Each of the two grippers on a robot's tool plate is shifted by a short air cylinder. An upright bracket must hold that cylinder on the plate.

- The cylinder's axis runs parallel to the plate, 44 mm above its surface.
- Its barrel is 56 mm across and passes through the bracket. Its flange, 86 mm across, has six M6 screws on a 72 mm circle.
- Behind the flange, 20 mm of the barrel are free for the bracket, up to the first air port.
- The cylinder pushes and pulls with up to 750 N.
- The plate is 16 mm thick and can be reached from its far side. Its edge is 55 mm from the cylinder's axis on one side.
- All this rides on the arm, so weight counts.
- Coolant mist; 2,000 a year.

750 N at 44 mm makes 33 N m at the foot. On a section 96 by 16 mm that is 33,000 / 4,096 = 8 MPa, so aluminium is ample, and it keeps weight off the wrist. The bracket is milled from 16 mm 6061-T6 plate and painted black.

The bore takes the barrel, and six M6 threads round it take the flange. The width of 96 mm covers the 86 mm flange and stays 7 mm inside the plate's edge. The upper corners are rounded at 40 mm, since nothing is fixed there.

Two M8 screws come from the far side of the plate into the bracket's lower edge. They stand 36 mm either side of the centre, outside the bore, so their threads can be 16 mm deep. Tipping over the 8 mm to the edge loads them with 33 / 0.008 = 4.1 kN together, about 2 kN each.

The model, in build123d:

```python
"""Pusher bracket.

The origin is on the cylinder's axis. z runs along that axis, with the flange on the face at z = 16, and y points away from the plate, whose surface is at y = -44.
"""

import math
from collections import namedtuple
from build123d import *

Seat = namedtuple("Seat", "name way level points d depth lead", defaults=(1,))
Spigot = namedtuple("Spigot", "name way level points d depth outer lead", defaults=(1,))
Holes = namedtuple("Holes", "name way level points d depth kind head sunk pitch", defaults=("drill", 0, 0, 0))


def polar(radius, angle, centre=(0, 0)):
    return centre[0] + radius * math.cos(math.radians(angle)), centre[1] + radius * math.sin(math.radians(angle))


def ring(circle, count, start=0.0, centre=(0, 0)):
    return [polar(circle / 2, start + 360 * k / count, centre) for k in range(count)]


MIDDLE = [(0, 0)]
PITCH = {3: 0.5, 4: 0.7, 5: 0.8, 6: 1, 8: 1.25, 10: 1.5, 12: 1.75, 16: 2, 20: 2.5, 24: 3}
TAP_DRILL = {3: 2.5, 4: 3.3, 5: 4.2, 6: 5, 8: 6.8, 10: 8.5, 12: 10.2, 16: 14, 20: 17.5, 24: 21}
PLATE_T = 16
SLIDE_Z = 52
SLIDE_T = 16
BRACKET_T = 16
PUSHER_Z = SLIDE_Z + SLIDE_T / 2
PUSHER_D = 56
PUSHER_BRACKET = [(-48, PLATE_T - PUSHER_Z), (48, PLATE_T - PUSHER_Z), (48, 50, 40), (-48, 50, 40)]
PUSHER_SCREWS, BRACKET_SCREWS = ring(72, 6), (-36, 36)
BRACKET_CUTS = [
    Seat("cylinder bore", "+Z", BRACKET_T, MIDDLE, PUSHER_D, BRACKET_T + 0.5, 0.5),
    Holes("cylinder threads", "+Z", BRACKET_T, PUSHER_SCREWS, 6, BRACKET_T + 2, "tap"),
    Holes("plate threads", "-Y", PLATE_T - PUSHER_Z, [(b, BRACKET_T / 2) for b in BRACKET_SCREWS], 8, 16, "tap"),
]


def direction(way):
    return Vector(*(float(way[0] + "1") * (way[1] == axis) for axis in "XYZ"))


def across(axis, level=0.0):
    """The sketch plane across an axis."""
    return {"X": Plane.YZ.offset(level), "Y": Plane.XZ.offset(-level), "Z": Plane.XY.offset(level)}[axis]


def mouth(way, level, point=(0, 0)):
    """A place on a face that looks that way, with z out of the face."""
    plane = across(way[1], level)
    return Plane(plane.from_local_coords(point), plane.x_dir, direction(way)).location


def outline(points):
    """A face inside straight lines, with the corners rounded that have a radius."""
    corners, runs = [Vector(*p[:2]) for p in points], []
    for k, point in enumerate(points):
        here, radius = corners[k], point[2] if len(point) > 2 else 0
        back, on = (corners[k - 1] - here).normalized(), (corners[(k + 1) % len(points)] - here).normalized()
        half = math.radians(back.get_angle(on)) / 2
        leg = radius / math.tan(half)
        runs.append((here + back * leg, here + (back + on).normalized() * (radius / math.sin(half) - radius), here + on * leg) if radius else (here,))
    return joined(runs)


def joined(runs):
    edges = []
    for run, following in zip(runs, runs[1:] + runs[:1]):
        edges += [Edge.make_three_point_arc(*run[k:k + 3]) for k in range(0, len(run) - 2, 2)]
        edges.append(Edge.make_line(run[-1], following[0]))
    return Face(Wire(edges))


def prism(shape, axis, start, end, mode=Mode.ADD):
    """Extrudes a face or an outline along an axis."""
    face = outline(shape) if isinstance(shape, list) else shape
    extrude(across(axis, start) * face, end - start, dir=direction("+" + axis), mode=mode)


def cut_profile(cut):
    """What a cutter takes away, as (radius, height over the face)."""
    r = cut.d / 2
    if isinstance(cut, Spigot):
        return [(r - cut.lead, 0), (cut.outer / 2, 0), (cut.outer / 2, -cut.depth), (r, -cut.depth), *([(r, -cut.lead)] if cut.lead else [])]
    if isinstance(cut, Seat):
        return [(0, 0), *([(r + cut.lead, 0)] if cut.lead else []), (r, -cut.lead), (r, -cut.depth), (0, -cut.depth)]
    top = [(0, 0), (cut.head / 2, 0), (cut.head / 2, -cut.sunk), (r, -cut.sunk)] if cut.head else [(0, 0), (r, 0)]
    drill, depth = pilot_hole(cut)
    point = drill / 2 * math.tan(math.radians(20))
    return [*top, (r, -cut.depth), *([(drill / 2, -cut.depth), (drill / 2, -depth)] if depth > cut.depth else []), (0, -depth - point)]


def pilot_hole(cut):
    """The drill that opens a hole, and its depth at full diameter."""
    if cut.kind == "tap":
        return cut.d - cut.pitch if cut.pitch else TAP_DRILL[cut.d], cut.depth + 2 * (cut.pitch or PITCH[cut.d])
    if cut.kind in ("ream", "bore"):
        return cut.d - (0.2 if cut.d <= 13 else 0.5), cut.depth + 1
    return cut.d, cut.depth


def listed(cuts):
    return list(cuts.values()) if isinstance(cuts, dict) else list(cuts)


def machine(cuts):
    """Cuts seats, spigots and holes. Faced planes are drawn at size."""
    for kinds in ((Seat, Spigot), Holes):
        tools = [(cut, Solid.revolve(Plane.XZ * outline(cut_profile(cut)), 360, Axis.Z)) for cut in listed(cuts) if isinstance(cut, kinds)]
        if tools:
            add([mouth(cut.way, cut.level, point) * tool for cut, tool in tools for point in cut.points], clean=False, mode=Mode.SUBTRACT)


shape = PUSHER_BRACKET
start = 0
end = BRACKET_T
cuts = BRACKET_CUTS

with BuildPart() as piece:
    prism(shape, "Z", start, end)
    machine(cuts)

result = piece.part
```
